Design the part that holds a robot's end stop down in its pocket; 300 a year.

The pocket lies in the top of an iron base, 76 mm in x by 230 in y and 20 deep, with the datum at its centre on the top face. In it a steel slide, 75.8 x 69.8 mm, sits between two crush blocks. The slide's lug rises through your part; it is 52 mm in x and up to 62 in y. When the stop is hit, the slide travels up to 41 mm either way along y.

The base has M8 threads at x ±48 and y ±18, ±54. The flat face ends at x ±58. A passing dog sweeps 12 mm above the face, between radii of 244 and 300 mm about the base axis at x -272, where nothing else may stand higher. The slide's lug stands 36 mm above the face. The turret's rim turns 40 mm above the face, out to a radius of 233 mm about the same axis.

A hit pushes the lug with 79 kN, 24 mm above the face. The block resists 10 mm below it, so the slide tries to tip with 2.7 kN m. Fitters must be able to lift your part off to renew the blocks.

The job is a flat lid with a window, so I cut it by laser from 9.53 mm S355 plate. That thickness leaves about 2.5 mm under the sweeping dog.

The plate is 114 x 250 mm. It covers the pocket's ends by 10 mm and its sides by 19, which is where the screws sit. The window is 54 x 150 mm. Across, it clears the lug by 1 mm each side. Along, it allows (150 - 62) / 2 = 44 mm of travel, 3 mm more than the stop needs. The plate still overlaps the slide's foot by about 11 mm along each side, and that strip holds it down.

Eight 9 mm holes take M8 screws. As the slide tips, its trailing edge lifts. That edge starts 35 mm from the centre and ends near it, so it always has screws close by on both sides.

The turret's rim covers the plate's inner 18 mm and the four screws there. Over M8 socket heads it would leave 40 - 9.5 - 8 = 22.5 mm, too little for a common 6 mm key, whose short arm is over 30 mm long. So all eight screws have hexagon heads, M8 x 25 of class 10.9, for a flat 13 mm spanner. Nor can the plate pass over the lug under the rim: its top would stand at 36 + 9.5 = 45.5 mm. Fitters must lift the slide by its lug, which brings the loose plate up with it. At 21 mm the slide's foot is out of the pocket and the plate's top is still 9 mm below the rim, so both can be drawn out, away from the base axis. The inner screws, once out of their threads, stay in the plate and ride with it: their heads, 5.3 mm high, then reach 21 + 9.5 + 5.3 = 35.8 mm, and their tips hang 21 + 9.5 - 25 = 5.5 mm above the face.

The narrow strips beside the window bend in a full hit. I leave their strength to a stop test.

The model, in CadQuery:

```python
"""Stop keeper. Holds the slide and its crush blocks down in their way."""

import cadquery as cq


def grid(xs, ys):
    return [(x, y) for x in xs for y in ys]


SLIDE_LUG = 52
KEEPER_SIZE = (114, 250)
KEEPER_THICK = 9.53
KEEPER_WINDOW = (SLIDE_LUG + 2, 150)
KEEPER_SCREWS = grid((-48, 48), (-54, -18, 18, 54))  # hexagon heads, 13 mm across flats: the turret's rim leaves no room for a key
SCREW_CLEAR = 9  # M8

window = (
    cq.Workplane("XY")
    .rect(*KEEPER_WINDOW)
    .extrude(KEEPER_THICK)
    .edges("|Z")
    .fillet(2)
)

keeper = (
    cq.Workplane("XY")
    .rect(*KEEPER_SIZE)
    .extrude(KEEPER_THICK)
    .edges("|Z")
    .fillet(8)
    .cut(window)
    .faces(">Z")
    .workplane(origin=(0, 0, KEEPER_THICK))
    .pushPoints(KEEPER_SCREWS)
    .hole(SCREW_CLEAR)
)

result = keeper
```
